Fingers turn this cap to set a radiator valve, and it screws right off when a thermostatic head is fitted. Heights are from the end face of the valve's M30 x 1.5 neck, whose thread runs down to -5.5 mm. A steel pin, 2.96 mm across, stands at +14 mm when open and must be pushed in by 3 mm. There the cap must stop on a brass gland, 14 mm across flats with its top at +11 mm. A hexagon 19 mm across flats and 3.5 mm high stands on the neck. A union nut begins 18.5 mm from the axis on one side, and the outlet branch lies at -10.5 mm. The top may reach +28 mm. A hand gives up to 1 N·m, or 360 N of thrust. The brass can reach 110 °C. Moulding tools only draw straight; 100,000 caps are made yearly.

The cap must be cheap and cool to the fingers, so it is moulded in white PA6. That takes about 100 °C for long periods, so 110 °C is allowed only for a time.

A moulded thread would lock on a core that draws straight. The bore is therefore moulded plain, 28.6 mm at its mouth with a slight taper, and 9 mm of thread is cut afterwards.

At 34 mm across, the cap clears the nut by 1.5 mm. Ninety serrations, 0.4 mm deep, give grip, and the skirt has 1 degree of draft. Height is 25 mm.

Inside, a 4 mm boss and six ribs 1.3 mm wide end in one plane, 20 mm above the foot. The boss pushes the pin until it is level with the gland; then the ribs land and take the rest of the thrust. The roof is 2.4 mm thick under a shallow recess. A raised double arrow with plus and minus signs shows the way to turn.

The part in CadQuery (millimetres):

```python
"""Cap. z runs up from its foot, which is 6 mm below the neck's end face when the valve is open.

NECK_START, NECK_TOP, TIP_Z and CAP_Z are heights from the outlet's axis, 22 mm below that face.
"""

import cadquery as cq
from math import ceil, copysign, cos, radians, sin, tan

NECK_D, NECK_PITCH, M_ANGLE = 30, 1.5, 60  # M30 x 1.5 for a thermostatic head
NECK_START = 15.5
ROOT_OVER = 0.05
NECK_TOP = 22
CAP_D, SERRATIONS, SERRATION_DEPTH, CAP_TURN = 34, 90, 0.4, -6.7
RIM_D, CROWN_D, RECESS_D, RECESS_DEPTH = 32, 16.6, 13.8, 0.6
SIGN_RADIUS, SIGN_STROKE, SIGN_RAISE, SIGN_ROUND, SIGN_LENGTH, SIGN_CROSS = 12.3, 0.8, 0.4, 0.2, 3.9, 4.6
ARROW_BASE, ARROW_TIP, ARROW_WIDTH = 53, 66.5, 3  # degrees each side of the middle; width of a head
CAP_HEIGHT, SKIRT_HEIGHT, CAP_DRAFT, CAP_WALL = 25, 19, 1, 2.4
CAP_THREAD, CAP_BORE, CAP_ROOT = 9, 28.6, 0.3  # M30 x 1.5, cut into the plain moulded bore
BOSS_D, BOSS_Z, RIBS, RIB_WIDTH, CAP_FILLET = 4, 20, 6, 1.3, 1.2
STROKE, CLOSING = 2.5, 11.5  # closing dimension of M30 x 1.5 heads: neck face to pin tip as the disc meets the seat
TIP_Z = NECK_TOP + CLOSING + STROKE
CAP_Z = TIP_Z - BOSS_Z


def revolved(contour):
    """Revolves a list of (diameter, z) about z."""
    points = [(d / 2, z) for d, z in contour]
    return (
        cq.Workplane("XZ")
        .polyline([(0, points[0][1]), *points, (0, points[-1][1])])
        .close()
        .revolve(360, (0, 0, 0), (0, 1, 0))
    )


def polar(radius, angle):
    return radius * cos(radians(angle)), radius * sin(radians(angle))


def thread_groove(root_d, depth, root, pitch, angle, z0, z1):
    """The turns of a thread's groove, from z0 until it is clear of z1. An inside thread has a negative depth."""
    floor, rise = root_d / 2, depth + copysign(0.05, depth)
    mouth = root / 2 + abs(rise) * tan(radians(angle / 2))
    turn = (
        cq.Workplane("XZ")
        .polyline([(floor, root / 2), (floor, -root / 2), (floor + rise, -mouth), (floor + rise, mouth)])
        .close()
        .sweep(cq.Wire.makeHelix(pitch, pitch, floor), isFrenet=True)
    )
    return [turn.translate((0, 0, z0 + k * pitch)) for k in range(ceil((z1 - z0) / pitch + 0.5))]


SLOPE = (CAP_HEIGHT - SKIRT_HEIGHT) / (RIM_D - CROWN_D)  # for each mm of diameter
CEILING, EAVES_D, CAP_MAJOR = CAP_HEIGHT - RECESS_DEPTH - CAP_WALL, CAP_BORE - 0.5, NECK_D + ROOT_OVER
CAP_INSIDE = [(NECK_D + 0.4, 0), (CAP_BORE, 0.8), (EAVES_D, CEILING - SLOPE * (EAVES_D - CROWN_D)), (CROWN_D, CEILING)]


def cap_face(rise=0):
    return revolved([(CAP_D + 1, 0), (CAP_D + 1, SKIRT_HEIGHT + rise), (RIM_D, SKIRT_HEIGHT + rise), (CROWN_D, CAP_HEIGHT + rise)])


def cap_signs():
    """The raised double arrow, with the marks for more and less at its ends."""
    outer, inner = SIGN_RADIUS + SIGN_STROKE / 2, SIGN_RADIUS - SIGN_STROKE / 2
    right, left = 90 - ARROW_BASE, 90 + ARROW_BASE
    signs = (
        cq.Workplane("XY")
        .moveTo(*polar(outer, right))
        .threePointArc((0, outer), polar(outer, left))
        .lineTo(*polar(SIGN_RADIUS + ARROW_WIDTH / 2, left))
        .lineTo(*polar(SIGN_RADIUS, 90 + ARROW_TIP))
        .lineTo(*polar(SIGN_RADIUS - ARROW_WIDTH / 2, left))
        .lineTo(*polar(inner, left))
        .threePointArc((0, inner), polar(inner, right))
        .lineTo(*polar(SIGN_RADIUS - ARROW_WIDTH / 2, right))
        .lineTo(*polar(SIGN_RADIUS, 90 - ARROW_TIP))
        .lineTo(*polar(SIGN_RADIUS + ARROW_WIDTH / 2, right))
        .close()
        .extrude(CAP_HEIGHT)
        .pushPoints([(-SIGN_RADIUS, 0), (SIGN_RADIUS, 0)])
        .rect(SIGN_LENGTH, SIGN_STROKE)
        .extrude(CAP_HEIGHT)
        .pushPoints([(-SIGN_RADIUS, 0)])
        .rect(SIGN_STROKE, SIGN_CROSS)
        .extrude(CAP_HEIGHT)
        .intersect(cap_face(SIGN_RAISE))
    )
    return signs.faces("%CONE").edges().fillet(SIGN_ROUND)


def serrated(z):
    """The corners of the serrated outline at height z."""
    shrunk = 1 - 2 * z * tan(radians(CAP_DRAFT)) / CAP_D
    return [polar(shrunk * (CAP_D / 2 - k % 2 * SERRATION_DEPTH), 90 + k * 180 / SERRATIONS)
            for k in range(2 * SERRATIONS)]


def cap_outside():
    return (
        cq.Workplane("XY")
        .polyline(serrated(0))
        .close()
        .workplane(offset=CAP_HEIGHT, origin=(0, 0, 0))
        .polyline(serrated(CAP_HEIGHT))
        .close()
        .loft(ruled=True)
        .intersect(cap_face())
        .union(cap_signs())
        .cut(revolved([(RECESS_D - 0.1, CAP_HEIGHT - RECESS_DEPTH), (RECESS_D, CAP_HEIGHT)]))
    )


def cap_hollow():
    """The room inside the cap as moulded, less the boss that meets the pin and its ribs."""
    hollow = revolved(CAP_INSIDE).edges("%CIRCLE").edges(">>Z[-1] or >>Z[-2]").fillet(CAP_FILLET)
    base = cq.Workplane("XY", origin=(0, 0, BOSS_Z))
    boss = base.circle(BOSS_D / 2).extrude(CAP_HEIGHT - BOSS_Z)
    rib_pair = cq.Workplane("XY", origin=(0, 0, BOSS_Z)).rect(CAP_BORE, RIB_WIDTH).extrude(CAP_HEIGHT - BOSS_Z)
    for k in range(RIBS // 2):
        boss = boss.union(rib_pair.rotate((0, 0, 0), (0, 0, 1), k * 360 / RIBS))
    return hollow.cut(boss)


cap = cap_outside().cut(cap_hollow())
start = (NECK_START - CAP_Z + NECK_PITCH * (CAP_TURN + 180) / 360) % NECK_PITCH - NECK_PITCH  # in step with the neck's thread
for turn in thread_groove(CAP_MAJOR, (EAVES_D - CAP_MAJOR) / 2, CAP_ROOT, NECK_PITCH, M_ANGLE, start, CAP_THREAD):
    cap = cap.cut(turn)

result = cap
```
